Watertight body of a tethered sewer crawler, 24 a year: 3 m under sewage, 0.5 bar inside, 1 kN tow pull through the lid. Millimetres; x from middle axle (nose negative), y from centre plane, z from floor.
- Six axle cartridges, Ø29: x 0/±121, z 55, flanges at y ±30; three M3, radius 17.5, 90/210/330°.
- Motor brackets, 42.8 wide, z 38 up: M4 at x −97 (left)/+97 (right), z 44/69.
- Idlers, both sides, (x,z): M5 at (−51,50), (−43,99), (51,55); Ø2.5 pins at radius 10.5, respectively ±80°, 0°, 180°.
- Lid on z 118: M3 at y ±27, x −130 to 114 every 61; also x −164, y ±22.
- Nose x −170: Ø25 camera barrel at z 100, its flat 10.4 below; M4 at y ±22.5.
- Lamps, M10, Ø18 heads: x −159.5, y ±12.5, z 71.
- Tail x 145: M16 socket, z 62. Left wall: M8 valve, x 61, z 105.

Two dozen a year don't pay for a casting pattern, and a welded box would warp under its axle bores. I mill the body from one block of 6061, hollowed from the top so that the drives can be lowered in, and anodise it.

The walls are 8.5 mm thick. A flat-bottomed M5 hole 7.6 deep then stays blind, with 0.9 left. Only the bracket screws, cartridges, camera, lamps, socket and valve break through, and each of these can carry a seal.

The cavity is 43 wide, which gives the brackets 0.1 a side. Its 8.5 corner radius lets a stout cutter reach the floor at z 38, 80 mm down. Toward the nose the floor steps up to z 60 and z 89.5, following the sloped chin and leaving metal behind the lamps. The upper step is the shelf for the camera's flat.

An O-ring groove, 2 wide and 1.2 deep, runs round the rim inside all the lid screws, so those need no seals.

The model, in CadQuery:

```python
"""Hull."""

from math import cos, radians, sin, tan
import cadquery as cq

NOSE_X, TAIL_X = -170, 145
HULL_W, HULL_TOP = 60, 118
HULL_BOTTOM = 34
CHIN_Z, CHIN_RUN = 83, 23
WALL, FLOOR_Z, POCKET_R = 8.5, 38, 8.5
BAY_X = -141  # front end of the gear bay
STEP_X, STEP_Z, SHELF_Z = -152, 60, 89.5  # steps that follow the chin
RIM_GROOVE = 2  # middle of the groove for the lid's O-ring, outside the hull's opening
SIDE = HULL_W / 2
INSIDE = SIDE - WALL
VALVE_X = 61
VALVE_Z = 105
VALVE_THREAD = 8
SOCKET_Z, SOCKET_THREAD = 62, 16  # M16 x 1.5 bulkhead socket
LEAD_IN = 0.5
ORING_GLAND = 1.2
ORING_GROOVE_W = 2
LID_SCREW_X, LID_SCREW_PITCH, LID_SCREW_Y = -130, 61, 27
NOSE_SCREW_X, NOSE_SCREW_Y = -164, 22
LID_SCREWS = [(x, side * y) for side in (-1, 1) for x, y in [(NOSE_SCREW_X, NOSE_SCREW_Y), *((LID_SCREW_X + k * LID_SCREW_PITCH, LID_SCREW_Y) for k in range(5))]]
AXLE_PITCH = 121
TREAD_D = 110
AXLE_Z = TREAD_D / 2
TIGHT = 0.02
CARTRIDGE_D = 29
FLANGE_SCREW_R = 17.5
FLANGE_SCREW_ANGLES = (90, 210, 330)
INDEX_R = 10.5
INDEX_STEP = 20
INDEX_SPAN = 80
INDEX_PIN_D = 2.5
INDEX_PIN_DEPTH = 5.2
IDLER_MOUNTS = [  # the screw's x and z, the angles of the pins round it, and the idler's setting, which the hull does not use
    (-51, 50, (-INDEX_SPAN, INDEX_SPAN), 0),
    (-43, 99, (0,), -3 * INDEX_STEP),
    (51, 55, (180,), 180 + 2 * INDEX_STEP),
]
BRACKET_SCREW_BACK, BRACKET_SCREW_ZS, BRACKET_SCREW_HOLE = 24, (44, 69), 4.2  # from the driven axle toward the middle one, through the wall on its side
CAMERA_Z = 100
BEZEL_SCREW_Y = 22.5
HOLDER_D = 25
LAMP_X = -159.5
LAMP_Y = 12.5
LAMP_Z = 71
LAMP_L = 14
LAMP_THREAD, LAMP_SHANK, LAMP_SEAT_D = 10, 9.5, 19  # M10 x 1
TAP_DRILL = {2: 1.6, 3: 2.5, 4: 3.3, 5: 4.2}
SHORT_M3 = (6, 7)
LONG_M3 = (7.5, 8.5)
LONG_M4 = (7.6, 8.7)
IN_WALL = (6.4, 7.6)
DRILL_POINT, FLAT_POINT = 140, 180
REAM, REAM_SHORT = 0.2, 0.6  # a dowel's hole is drilled so much smaller, and so much deeper


def turned(*outline):
    """A round piece, from (diameter, z) corners of its half section."""
    return cq.Workplane("XZ").polyline([(d / 2, z) for d, z in outline]).close().revolve(360, (0, 0), (0, 1))


def blind_hole(size, depth, core, drill, point=DRILL_POINT):
    """The room of a drilled hole that is tapped or reamed to size, from z = 0 downward."""
    return turned((0, 0), (size, 0), (size, -depth), (core, -depth), (core, -drill), (0, -drill - core / 2 / tan(radians(point / 2))))


def blind_thread(size, depths, point=DRILL_POINT):
    return blind_hole(size, depths[0], TAP_DRILL[size], depths[1], point)


def dowel_hole(d, depth):
    return blind_hole(d - TIGHT, depth, d - REAM, depth + REAM_SHORT)


def seat(d, depth):
    """The room of a bore with a lead-in, from z = 0 downward."""
    return turned((0, 0), (d + 2 * LEAD_IN, 0), (d, -LEAD_IN), (d, -depth), (0, -depth))


def polar(r, angle):
    return r * cos(radians(angle)), r * sin(radians(angle))


def beside(x, z, r, angle):
    u, v = polar(r, angle)
    return x + u, z + v


def on_wall(x, z, side):
    """A place on the outside of the left (-1) or right (1) wall, whose z points out."""
    return cq.Location(cq.Plane(origin=(x, side * SIDE, z), xDir=(1, 0, 0), normal=(0, side, 0)))


def on_both_walls(points):
    return [on_wall(x, z, side) for x, z in points for side in (-1, 1)]


def copies(tool, places):
    return cq.Workplane("XY").newObject([tool.val().moved(place) for place in places])


AXLES = [(k * AXLE_PITCH, AXLE_Z) for k in (-1, 0, 1)]
STUDS = [(x, z) for x, z, pins, setting in IDLER_MOUNTS]
INDEX_PINS = [beside(x, z, INDEX_R, angle) for x, z, pins, setting in IDLER_MOUNTS for angle in pins]
FLANGE_SCREWS = [beside(x, z, FLANGE_SCREW_R, a) for x, z in AXLES for a in FLANGE_SCREW_ANGLES]
NOSE = cq.Location(cq.Plane(origin=(NOSE_X, 0, CAMERA_Z), xDir=(0, -1, 0), normal=(-1, 0, 0)))
LAMPS = [(y, LAMP_Z) for y in (LAMP_Y, -LAMP_Y)]
HULL_OUTLINE = [(NOSE_X, HULL_TOP), (NOSE_X, CHIN_Z), (NOSE_X + CHIN_RUN, HULL_BOTTOM), (TAIL_X, HULL_BOTTOM), (TAIL_X, HULL_TOP)]
POCKETS = [  # from x, to x, floor
    (NOSE_X + WALL, TAIL_X - WALL, SHELF_Z),
    (STEP_X, TAIL_X - WALL, STEP_Z),
    (BAY_X, TAIL_X - WALL, FLOOR_Z),
]


def rounded(length, width, r):
    return cq.Sketch().rect(length, width).vertices().fillet(r)


def opening(grow):
    """The hull's opening, larger all round by so much."""
    return rounded(TAIL_X - NOSE_X - 2 * (WALL - grow), 2 * (INSIDE + grow), POCKET_R + grow)


hull = cq.Workplane("XZ").polyline(HULL_OUTLINE).close().extrude(SIDE, both=True)
for start, end, floor in POCKETS:
    hull = hull.cut(
        cq.Workplane("XY", origin=((start + end) / 2, 0, floor))
        .placeSketch(rounded(end - start, 2 * INSIDE, POCKET_R))
        .extrude(HULL_TOP - floor)
    )

# the lid's O-ring lies in the rim
rim = cq.Workplane("XY", origin=((NOSE_X + TAIL_X) / 2, 0, HULL_TOP))
groove = rim.placeSketch(opening(RIM_GROOVE + ORING_GROOVE_W / 2)).extrude(-ORING_GLAND)
groove = groove.cut(rim.placeSketch(opening(RIM_GROOVE - ORING_GROOVE_W / 2)).extrude(-ORING_GLAND))
hull = hull.cut(groove)

# cartridge seats
hull = hull.cut(copies(seat(CARTRIDGE_D, SIDE), on_both_walls(AXLES)))
hull = hull.cut(copies(blind_thread(3, SHORT_M3), on_both_walls(FLANGE_SCREWS)))

hull = hull.cut(copies(blind_thread(3, LONG_M3), [cq.Location((x, y, HULL_TOP)) for x, y in LID_SCREWS]))
hull = hull.cut(copies(blind_thread(4, LONG_M4), [NOSE * cq.Location((y, 0, 0)) for y in (-BEZEL_SCREW_Y, BEZEL_SCREW_Y)]))

for side in (-1, 1):
    hull = hull.cut(
        cq.Workplane("XZ", origin=(0, side * SIDE, 0))
        .pushPoints([(side * (AXLE_PITCH - BRACKET_SCREW_BACK), z) for z in BRACKET_SCREW_ZS])
        .circle(BRACKET_SCREW_HOLE / 2)
        .extrude(side * WALL)
    )

hull = hull.cut(copies(blind_thread(5, IN_WALL, FLAT_POINT), on_both_walls(STUDS)))
hull = hull.cut(copies(dowel_hole(INDEX_PIN_D, INDEX_PIN_DEPTH), on_both_walls(INDEX_PINS)))

hull = hull.cut(cq.Workplane("XZ").center(VALVE_X, VALVE_Z).circle(VALVE_THREAD / 2).extrude(SIDE))

hull = hull.cut(copies(seat(HOLDER_D, WALL), [NOSE]))

lamps = cq.Workplane("YZ", origin=(LAMP_X, 0, 0)).pushPoints(LAMPS)
hull = hull.cut(lamps.circle(LAMP_SEAT_D / 2).extrude(-LAMP_L))
hull = hull.cut(lamps.circle(LAMP_THREAD / 2).extrude(LAMP_SHANK + 1))

hull = hull.cut(cq.Workplane("YZ", origin=(TAIL_X, 0, SOCKET_Z)).circle(SOCKET_THREAD / 2).extrude(-(WALL + 1)))

result = hull
```
